Through the windscreen of our 1:76 model bus you can see the driver's inside mirror, hanging from the upper deck. We build 12,000 buses a year.

The deck is ABS, 1.0 mm thick, with a rectangular hole 1.8 mm across the bus and 1.4 mm along it. Measure from the hole's middle at the deck's underside. A header plate hangs from the deck 1.3 mm ahead of that point and reaches 4.2 mm down; most of the mirror should show below it. There is free space to 9 mm down. Other pieces lie on the deck's upper face, so nothing may stand above it. The mirror has to hang straight without a jig. Once the bus is closed, nobody can touch it.

Nobody can knock this mirror, so it can be rigid. Black ABS needs no paint and cements to the deck.

It hangs by a tenon of 1.6 x 1.2 mm, which has 0.1 mm of play a side and cannot turn far in its hole. A shoulder of 2.6 x 2.2 mm below it bears on the deck's underside and sets the mirror straight and at the right height. The shoulder reaches 1.1 mm forward, just short of the header. The tenon is 0.9 mm long and stays 0.1 mm below the upper face.

A 1.0 mm stem carries the head, which measures 2.7 x 4.4 x 1.2 mm. Its middle is 6.1 mm below the deck, so all but the top 0.3 mm shows under the header.

The tool parts through the stem. The gate is on the end of the tenon and is pared flush, to keep clear of the pieces above.

CAD program (OpenSCAD, mm):

```openscad
/*
Cab mirror. It hangs from the upper deck by a shouldered tenon.

The origin is the middle of the head, 6.1 mm straight below the hole's middle at the deck's underside; z points up and -y forward.
*/

$fn = 96;

SEAM = 31.5;
SPIGOT_H = 1.5;
PLAY = 0.1;
SHEET = 1; // wall of the ABS mouldings
FOOT = SHEET - PLAY; // how deep the tenon stands in the deck
UPPER_DECK_Z = SEAM + SPIGOT_H;
ROD = 1;
SOLE = 1.3;
MIRROR_HEAD = [2.7, 4.4];
MIRROR_TENON = [1.6, 1.2];
CAB_MIRROR_Z = 26.9;

top = UPPER_DECK_Z - CAB_MIRROR_Z;
eps = 0.01;

// disc with its upper rim rounded
module rounded_disc(r, h, fillet) {
    rotate_extrude()
        polygon([
            [0, 0],
            [r, 0],
            for (a = [0 : 360 / $fn : 90])
                [r - fillet + fillet * cos(a), h - fillet + fillet * sin(a)],
            [0, h]
        ]);
}

module mirror_head() {
    thickness = 1.2;
    corner = 0.9;
    translate([0, thickness / 2, 0])
        rotate([90, 0, 0])
            hull()
                for (x = [-1, 1], y = [-1, 1])
                    translate([x * (MIRROR_HEAD[0] / 2 - corner), y * (MIRROR_HEAD[1] / 2 - corner), 0])
                        rounded_disc(corner, thickness, 0.45);
}

module rod() {
    cylinder(d = ROD, h = top);
}

module tenon() {
    translate([-MIRROR_TENON[0] / 2, -MIRROR_TENON[1] / 2, top - eps])
        cube([MIRROR_TENON[0], MIRROR_TENON[1], FOOT + eps]);
}

module sole() {
    translate([-SOLE, -SOLE + 0.2, top - SHEET])
        cube([2 * SOLE, 2 * SOLE - 0.4, SHEET]);
}

union() {
    mirror_head();
    rod();
    sole();
    tenon();
}
```
